- Backbone of a robot's head: joins the vertical axis to the cross carriage behind it.
- Datum: rail middle; x up, y left.
- Front: rail 190 long, M3 at 40 pitch, x −80 to 80. Stop posts M6 at x ±65, y −26. Sensor M3 at x 44, y 20.5 and 39.5. Tube clip M3 at (−108, −32).
- Carriage: M5 from the front at x −75.5 and −5.5, y ±26; 5 mm pins at x −5.5, y ±16.
- Motor 56.4 square at x 125, passing through; its bracket M4 at x 105 and 145, y ±37.
- Idler block: M4 at x −116, y ±13.7. Its foot, 20 wide, hooks under the plate and rises to x −118.
- Cover 92 inside; M3 into both edges at x −100, 58, 86, and left also at 113, 125.
- Two cable bushes for 12 mm holes snap in at (86, 22) and (76, −37).
- Load 34 N, 84 mm ahead. 500 a year.

One milled plate holds rail, motor and idler in line. It is 6061, 10 mm thick, black anodised, 91 wide for 0.5 mm a side in the cover, and 284 long.

The top is a fork with a gap 58 wide, open upwards, so the motor passes through and its weight sits close to the carriage. At the foot a notch 20.4 wide and 15.5 deep takes the idler block's hook. A notch 12.5 deep would clear the hook's top, but stop it 1.8 mm short of full slack: the hook's square corners would meet the notch's 3.5 mm corner radii at x −119.8. That would leave 5.2 mm of slack, and the belt needs 5.5 to pass the pulley's flange. At 15.5 the radii begin at x −118, the idler block's M4 threads keep a wall of 1.8 mm, and the M3 x 20 jack screw in the hook still reaches the notch's top.

The load's moment is 34 x 84 = 2.9 N m. Over the 70 mm between the screw rows that is 41 N, so stiffness and threads set the thickness. The M5 heads are sunk 5.5 mm, which leaves 4.5 mm under them, and the edges have room for M3 threads.

The carriage's pins meet one round hole and one slot, so the head goes back upright after service.

The part in FreeCAD (millimetres):

```python
"""Z back plate. x and y run from the rail's middle; z looks forward, and the rail's seat is at z = -28."""

import FreeCAD as App
import Part
from FreeCAD import Vector

PITCH = {3: 0.5, 4: 0.7, 5: 0.8, 6: 1.0, 8: 1.25}  # ISO metric coarse
CLEARANCE = {3: 3.4, 4: 4.5, 5: 5.5, 6: 6.6, 8: 9}
COUNTERBORE = {3: 6.5, 4: 8, 5: 9.5, 6: 11}
SUNK = {3: 3.5, 4: 4.5, 5: 5.5, 6: 6.5}  # depth of a counterbore
DOWEL_D = 5
DOWEL_SLOT = (6, 5.03)  # takes the second pin of a pair, and points at the first
CORNER_R = 5.5  # milled inside corners
SHEET = 1.5
FIT = 0.5  # play a side between a bent, coated cover and what it slides over
BASE_H = 135
FOOT_H = 12
DECK = FOOT_H + BASE_H
COLUMN_H = 520
TOP = DECK + COLUMN_H
BEAM_H = 135
SLOT_W = 15
WIDE_STRIP = 55
SENSOR_WAY_D = 12  # its bush passes the sensor's plug
TENSION_W = 20
SLACK = 7
SENSOR_HOLES = 19
MINI_15_PITCH, MINI_15_TOP = 40, 16
X_RAIL_Y = (WIDE_STRIP + SLOT_W) / 2
RIB_SCREW_X = 26
RIB_DOWEL_X = 16
Z_MID = 640
Z_STROKE = 100
Z_OVERRUN = 2
Z_IDLER_X = -109
Z_REACH = Z_STROKE / 2 + Z_OVERRUN
Z_RAIL_HOLES = 5
Z_MOTOR_X = 125
HEAD_W = 95
Z_PLATE_W, Z_PLATE_T, Z_PLATE_FOOT, Z_FORK, Z_NOTCH = HEAD_W - 2 * (SHEET + FIT), 10, -130, 29, 8.5 + SLACK  # the notch takes the hook's 5 and its own R3.5 corners beyond the slack
SLIDE_FACE = 8
SLIDE_T = 20
SLIDE_BACK = SLIDE_FACE - SLIDE_T
Z_SEAT = SLIDE_BACK - MINI_15_TOP
Z_PLATE_MID = Z_SEAT - Z_PLATE_T / 2
BRACKET_SCREWS, HEAD_SCREW_X, CHAIN_SCREW_X = (20, 37), (-100, 58, 86), (113, 125)
OPENING_W = 32
POST_D = 10
POST_Y = -26
STOP_STUD = (6, 9)
Z_SENSOR_Y = 30
Z_FLAG_X = -6
Z_SENSOR_WAY = (86, 22)
Z_AIR_WAY = (76, -37)
COUPLER_AT = (-108, -40.5)
COUPLER_LUG = 8.5
Z_LOCK = (-7, 13.7)
SLEEVE_D = 16
Z_STOP_X = Z_REACH + (SLEEVE_D + POST_D) / 2
BACK = Vector(0, 1, 0)
FORE = Vector(0, -1, 0)
UP = Vector(0, 0, 1)
BEAM_Z = TOP - BEAM_H / 2


def both(half, middle=0):
    return middle - half, middle + half


def row(pitch, count):
    return [(k - (count - 1) / 2) * pitch for k in range(count)]


def grid(*axes):
    """Every point that the given values of x, y and z make."""
    points = [()]
    for a in axes:
        values = a if isinstance(a, (list, tuple)) else [a]
        points = [p + (v,) for p in points for v in values]
    return points


def level(points, z):
    return [(p[0], p[1], z) for p in points]


Z_RAIL_SCREWS = grid(row(MINI_15_PITCH, Z_RAIL_HOLES), 0)
Z_PLATE_DOWELS = grid(BEAM_Z - Z_MID + X_RAIL_Y, both(RIB_DOWEL_X))
Z_PLATE_SCREWS = grid(both(X_RAIL_Y, BEAM_Z - Z_MID), both(RIB_SCREW_X))
MOTOR_BRACKET_SCREWS = grid(both(BRACKET_SCREWS[0]), both(BRACKET_SCREWS[1]))
Z_LOCKS = grid(Z_LOCK[0], both(Z_LOCK[1]))


def drill(body, points, way, d, depth):
    return body.cut([Part.makeCylinder(d / 2, depth, Vector(*p), way * -1) for p in points])


def tap(body, points, way, m, depth, blind=False):
    """Threads at their major diameter; a blind one is drilled three pitches deeper."""
    body = drill(body, points, way, m, depth)
    if blind:
        body = drill(body, points, way, round(m - PITCH[m], 1), depth + 3 * PITCH[m])
    return body


def counterbore(body, points, way, m, depth):
    body = drill(body, points, way, CLEARANCE[m], depth)
    return drill(body, points, way, COUNTERBORE[m], SUNK[m])


def dowel_pair(body, points, way, depth):
    """A reamed hole for the first pin, and a slot for the second."""
    hole, slot = [Vector(*p) for p in points]
    body = drill(body, [hole], way, DOWEL_D, depth)
    along = (slot - hole).normalize()
    r = DOWEL_SLOT[1] / 2
    reach = along * (DOWEL_SLOT[0] / 2 - r)
    a, b = slot - reach, slot + reach
    side = way.cross(along) * r
    outline = Part.Wire([
        Part.LineSegment(a - side, b - side).toShape(),
        Part.Arc(b - side, b + along * r, b + side).toShape(),
        Part.LineSegment(b + side, a + side).toShape(),
        Part.Arc(a + side, a - along * r, a - side).toShape(),
    ])
    return body.cut(Part.Face(outline).extrude(way * -depth))


def prism(corners, z, amount):
    """A prism through corners (x, y) or (x, y, radius)."""
    points = [Vector(c[0], c[1], z) for c in corners]
    body = Part.Face(Part.makePolygon(points + points[:1])).extrude(Vector(0, 0, amount))
    for radius in sorted({c[2] for c in corners if len(c) > 2}):
        middles = [Vector(c[0], c[1], z + amount / 2) for c in corners if c[2:] == (radius,)]
        edges = [e for e in body.Edges if any((e.CenterOfMass - p).Length < 1e-4 for p in middles)]
        body = body.makeFillet(radius, edges)
    return body


def symmetric(half):
    return [*half, *[(-c[0], *c[1:]) for c in reversed(half)]]


half, top, notch, back = Z_PLATE_W / 2, Z_MOTOR_X + Z_FORK, TENSION_W / 2 + 0.2, Z_SEAT - Z_PLATE_T
side = [(notch, Z_PLATE_FOOT + Z_NOTCH, 3.5), (notch, Z_PLATE_FOOT), (OPENING_W / 2 + 10, Z_PLATE_FOOT), (half, Z_PLATE_FOOT + 3), (half, top, 2), (Z_FORK, top), (Z_FORK, Z_MOTOR_X - Z_FORK, CORNER_R)]
plate = prism([(c[1], c[0], *c[2:]) for c in symmetric(side)], back, Z_PLATE_T)
plate = tap(plate, level(Z_RAIL_SCREWS + grid(COUPLER_AT[0], COUPLER_AT[1] + COUPLER_LUG) + grid(Z_STROKE / 2 + Z_FLAG_X, both(SENSOR_HOLES / 2, Z_SENSOR_Y)), Z_SEAT), UP, 3, Z_PLATE_T)
plate = tap(plate, [(Z_MOTOR_X + x, y, Z_SEAT) for x, y in MOTOR_BRACKET_SCREWS], UP, 4, Z_PLATE_T)
plate = counterbore(plate, level(Z_PLATE_SCREWS, Z_SEAT), UP, 5, Z_PLATE_T)
plate = dowel_pair(plate, level(Z_PLATE_DOWELS, Z_SEAT), UP, Z_PLATE_T)
plate = drill(plate, level([Z_SENSOR_WAY, Z_AIR_WAY], Z_SEAT), UP, SENSOR_WAY_D, Z_PLATE_T)
plate = tap(plate, [(Z_IDLER_X + x, y, Z_SEAT) for x, y in Z_LOCKS], UP, 4, Z_PLATE_T)
plate = tap(plate, grid(both(Z_STOP_X), POST_Y, Z_SEAT), UP, STOP_STUD[0], Z_PLATE_T)
for way in (FORE, BACK):
    plate = tap(plate, grid(HEAD_SCREW_X, way.y * half, Z_PLATE_MID), way, 3, 8, blind=True)
plate = tap(plate, grid(CHAIN_SCREW_X, half, Z_PLATE_MID), BACK, 3, 8, blind=True)

result = plate.removeSplitter()
Part.show(result)
```
